This plate joins a gantry's bridge to one of its two runways and carries the travel drive. Datum: x = 0 on the runway's centre line, outward positive; y = 0 midway between the girders.

- **Below:** two rail blocks at (70, ±500), each with four M8 holes, 10 deep, on a 40 mm square.
- **Above:** two girder feet, 280 in x by 400 in y and 19.5 thick, centred at (0, ±500). Each has M16 x 40 bolts on 3 mm washers at ±55, ±160 from its centre, and 8 mm dowels at 0, ±160.
- **Drive:** a reducer at (-50, 0) with an 80 pilot, a 164 flange and four M8 on a 148 circle, on the axes. Its pinion, 68 across, must lift out upward.
- **Small parts:** an M10 oiler stud at (-50, 120); a 25 wide switch cam below, M6 at (-185, ±180).

The two blocks together carry up to 8.7 kN; the drive pushes with up to 3.5 kN. Buffers 5,450 apart meet the ends, and 4,000 of travel is wanted. We make 60 yearly. Our mill takes 1.5 m.

The feet cover y from -700 to 700, so the plate is 1,400 mm long. That leaves 4,050 mm between the buffers and still fits the mill. In x it runs from -215, past the cam, to 150, past the feet.

The block screws lie under the girder feet, so their heads must sink. Counterbores 9 mm deep take the 8 mm heads and leave 11 mm of plate. An M8 x 20 then enters the block by 9 mm.

Thickness follows from the M16 bolts. Past washer and foot they reach 17.5 mm, which 20 mm plate takes as full thread.

The 80 mm reducer seat lets the 68 mm pinion through. S235 plate is laser-cut and drilled; only the seat and the counterbores are milled. Four plain 9 mm holes clamp it to the table for that. The 8 mm dowel holes come last: they are drilled and reamed through foot and plate together, once the girders are set true.

The part in build123d (millimetres):

```python
"""Truck plate."""

import math
from build123d import *

def row(pitch, count, middle=0):
    return [middle + (k - (count - 1) / 2) * pitch for k in range(count)]


def grid(dx, dy, x=0, y=0):
    return [(u, v) for u in row(dx, 2, x) for v in row(dy, 2, y)]


def ring(d, count, start=0, x=0, y=0):
    turns = [math.radians(start + 360 * k / count) for k in range(count)]
    return [(x + d / 2 * math.cos(t), y + d / 2 * math.sin(t)) for t in turns]


CLEAR = {4: 4.5, 5: 5.5, 6: 6.6, 8: 9, 10: 11, 12: 13.5, 16: 18}  # ISO 273, medium; M16 has 0.5 more
DOWEL_D = 8
RAIL_30 = dict(w=28, h=26, waist=20.5, pitch=80, screw=8, head=14, sink=12, top=45, gap=6, block_w=60, block_l=97.4, steel_l=70, holes=40, deep=10)
REDUCER_PILOT = 80
FLANGE_CIRCLE = 148
RUNWAY_W = 300
X_RAIL_AT = 70
X_PINION_AT = -50
SWITCH_LANE = 35
GIRDER_APART = 1000
TRUCK_L, TRUCK_T, TRUCK_IN, TRUCK_OUT = 1400, 20, -215, 150
FOOT_BOLTS, FOOT_DOWELS = grid(110, 320), [(0, y) for y in row(320, 2)]
TRUCK_BLOCK_HOLES = [p for y in row(GIRDER_APART, 2) for p in grid(RAIL_30["holes"], RAIL_30["holes"], X_RAIL_AT, y)]
TRUCK_FOOT_HOLES, TRUCK_DOWELS = ([(x, y + v) for y in row(GIRDER_APART, 2) for x, v in pattern] for pattern in (FOOT_BOLTS, FOOT_DOWELS))
TRUCK_REDUCER_HOLES = ring(FLANGE_CIRCLE, 4, 0, X_PINION_AT)
TRUCK_OILER, TRUCK_SINK = (X_PINION_AT, 120), 9
TRUCK_CLAMPING = grid(200, 1000, -20)  # these holes hold the plate on the mill
CAM_HOLES = [-180, -70, 70, 180]
TRUCK_CAM = (-RUNWAY_W / 2 - SWITCH_LANE, 0)
TRUCK_CAM_HOLES = [(TRUCK_CAM[0], v) for v in CAM_HOLES[::3]]
HANGING = (Align.CENTER, Align.CENTER, Align.MAX)


def holes(places, d, depth=None):
    """Through holes, or flat-bottomed ones of that depth."""
    with Locations(*places):
        if depth:
            Cylinder(d / 2, depth, align=HANGING, mode=Mode.SUBTRACT)
        else:
            Hole(d / 2)


def panel(w, h, t, corner=5):
    with BuildPart() as plate:
        with BuildSketch():
            RectangleRounded(w, h, corner)
        extrude(amount=t)
    return plate.part


with BuildPart() as plate:
    with Locations(((TRUCK_IN + TRUCK_OUT) / 2, 0)):
        add(panel(TRUCK_OUT - TRUCK_IN, TRUCK_L, TRUCK_T))
    holes([(X_PINION_AT, 0)], REDUCER_PILOT)
    holes(TRUCK_REDUCER_HOLES, 8)
    holes(TRUCK_FOOT_HOLES, 16)
    holes(TRUCK_DOWELS, DOWEL_D)
    holes([TRUCK_OILER], 10)
    holes(TRUCK_CAM_HOLES, 6)
    holes(TRUCK_CLAMPING, CLEAR[8])
    with Locations(*[(x, y, TRUCK_T) for x, y in TRUCK_BLOCK_HOLES]):
        CounterBoreHole(CLEAR[8] / 2, RAIL_30["head"] / 2, TRUCK_SINK)

result = plate.part
```
